- Job: protect the cables where they leave the top of a fixed upright steel pipe in a robot's waist and bend off to one side.
- Datum: the pipe's top end, z = 0. The pipe is 99.9 mm outside and 88 mm inside.
- A cast deck turns round the pipe by ±180°. Its top face lies at z = -18, with a 120 mm bore that holds a shaft seal. The part must not touch the deck.
- Fourteen cables and hoses, up to 12 mm thick, pass through together within a 72 mm circle. They twist and rub with every turn.
- The part stays on the pipe and must come off for cable changes.
- Detergent dust and some damp.
- 600 a year.

The cables must never meet the pipe's steel edge, so the part is a cap with an inner lip. Its 80 mm opening covers the edge by 4 mm all round and still clears the 72 mm bundle. Above the lip the bore flares to about 95 mm, so a cable bends over a slope instead of one square corner. The slope has a corner at each end, turning 49° at the 80 mm opening and 45° at the top face. Left unrounded, they would wear the jackets as they rub, so both are rounded to a 2 mm radius.

Acetal slides well against cable jackets and doesn't mind damp. Every surface is round, so it is turned from both ends.

The skirt reaches 16 mm down the pipe, which leaves 2 mm to the turning deck. At 124 mm outside it overlaps the 120 mm seal bore and keeps falling dirt off the seal. The skirt's wall is 12 mm thick, enough thread for two opposite M6 set screws. They grip the plain pipe and let the guide be taken off.

The part in CadQuery (millimetres):

```python
"""Cable guide."""

import cadquery as cq

LEAD_IN = 0.8
PIPE_D = 100
RUB_RADIUS = 2  # on the corners that the cables rub over

BOTTOM, TOP = -16, 8
OUTER_R = PIPE_D / 2 + 12
SOCKET_R = (PIPE_D + 0.1) / 2
THROAT_R = 40
FLARE_R = 46
FLARE_Z = 2
THREAD_D = 6
THREAD_Z = -8

# half section (radius, z), with a lead-in on every edge that stands out
throat = (THROAT_R, FLARE_Z)
mouth = (FLARE_R + LEAD_IN, TOP)
profile = [
    (OUTER_R - LEAD_IN, BOTTOM),
    (OUTER_R, BOTTOM + LEAD_IN),
    (OUTER_R, TOP - LEAD_IN),
    (OUTER_R - LEAD_IN, TOP),
    mouth,
    (FLARE_R, TOP - LEAD_IN),
    throat,
    (THROAT_R, LEAD_IN),
    (THROAT_R + LEAD_IN, 0),
    (SOCKET_R, 0),
    (SOCKET_R, BOTTOM + LEAD_IN),
    (SOCKET_R + LEAD_IN, BOTTOM),
]

# the flare's corners at the opening and at the top face
section = (
    cq.Sketch()
    .polygon(profile + profile[:1])
    .vertices(cq.selectors.NearestToPointSelector((*throat, 0)))
    .fillet(RUB_RADIUS)
    .reset()
    .vertices(cq.selectors.NearestToPointSelector((*mouth, 0)))
    .fillet(RUB_RADIUS)
    .reset()
)

body = cq.Workplane("XZ").placeSketch(section).revolve(360, (0, 0, 0), (0, 1, 0))

# threaded holes through the socket's wall, on both sides
threads = (
    cq.Workplane("YZ", origin=(0, 0, THREAD_Z))
    .circle(THREAD_D / 2)
    .extrude(OUTER_R + 1, both=True)
)

result = body.cut(threads)
```
